A camera tray tilts between the two legs of a yoke under a drone. One side is driven; this piece carries the free side's bearing. 500 a year.

Datum: the tilt axis, horizontal, and an upright plane square to it that holds the fixing screws.
- The yoke leg is a pair of plates with inner faces 25 mm apart, 12.5 mm either side of the axis. The plates reach 10 mm to each side of the datum plane.
- M3 x 8 screws come through each 2 mm plate, 26 mm below and 57 mm above the axis.
- Ball bearing 4 x 9 x 4 mm, its outer face 3 mm outboard of the plane. It must sit without play and cannot be allowed to move inboard.
- The tray's pin comes from inboard. It is at most 6 mm across where it enters the piece, and 4 mm in the bearing.
- Load: half of 1.1 kg, three times that in a firm landing.
- Every gram hangs from the roll drive.

The bar holds a small bearing true and also ties the two plates of the yoke leg together. I mill it from 6061: 25 mm wide to fill the gap, 6 mm thick and 91 mm long, which puts 4 mm beyond each screw axis.

The bearing goes in from outside. Its seat is 8.99 mm across for a light press fit, and 4 mm deep, so the bearing ends flush with the outer face. A 2 mm lip behind it stops it from moving inboard. The lip's bore is 7.8 mm, which clears the 6 mm pin by 0.9 mm all round and still backs the outer ring.

The edges are tapped M3, 7 mm deep, in the middle of the thickness; the screws use 6 mm.

The load is only about 16 N, so I open a 38 x 15 mm window above the bearing. It saves about 9 g and leaves 5 mm wide strips at the sides.

The part in FreeCAD (millimetres):

```python
"""Pivot bar."""

import FreeCAD as App
import Part
from FreeCAD import Vector

M3 = 3
YOKE_Y = 12.5  # inner face of each yoke plate
BAR_T = 6
BAR_SCREWS = (48, 131)
BAR_END = 4
BAR_THREAD = 7
TILT_BEARING = (4, 9, 4, 5.6, 7.4)
TILT_SEAT = TILT_BEARING[1] - 0.01
TILT_Z = 74
PIVOT_BORE, PIVOT_WINDOW = 7.8, (105, 38, 15)
SIDES = (-1, 1)


def yoke_bar():
    """Stands between the yoke plates; its origin is on the tilt axis in the inboard face, 3 mm inboard of the screws' plane; x points down and z outward."""
    length = BAR_SCREWS[1] - BAR_SCREWS[0] + 2 * BAR_END
    bar = Part.makeBox(length, 2 * YOKE_Y, BAR_T, Vector(TILT_Z - BAR_SCREWS[1] - BAR_END, -YOKE_Y, 0))
    holes = [
        Part.makeCylinder(M3 / 2, BAR_THREAD, Vector(TILT_Z - z, s * YOKE_Y, BAR_T / 2), Vector(0, -s, 0))
        for z in BAR_SCREWS
        for s in SIDES
    ]
    return bar.cut(holes)


bar = yoke_bar()
bar = bar.cut(Part.makeCylinder(PIVOT_BORE / 2, BAR_T))
bar = bar.cut(Part.makeCylinder(TILT_SEAT / 2, TILT_BEARING[2], Vector(0, 0, BAR_T - TILT_BEARING[2])))

window_z, window_l, window_w = PIVOT_WINDOW
window = Part.makeBox(window_l, window_w, BAR_T, Vector(TILT_Z - window_z - window_l / 2, -window_w / 2, 0))
window = window.makeFillet(4, [e for e in window.Edges if e.BoundBox.ZLength > BAR_T / 2])
bar = bar.cut(window)

result = bar.removeSplitter()
Part.show(result)
```
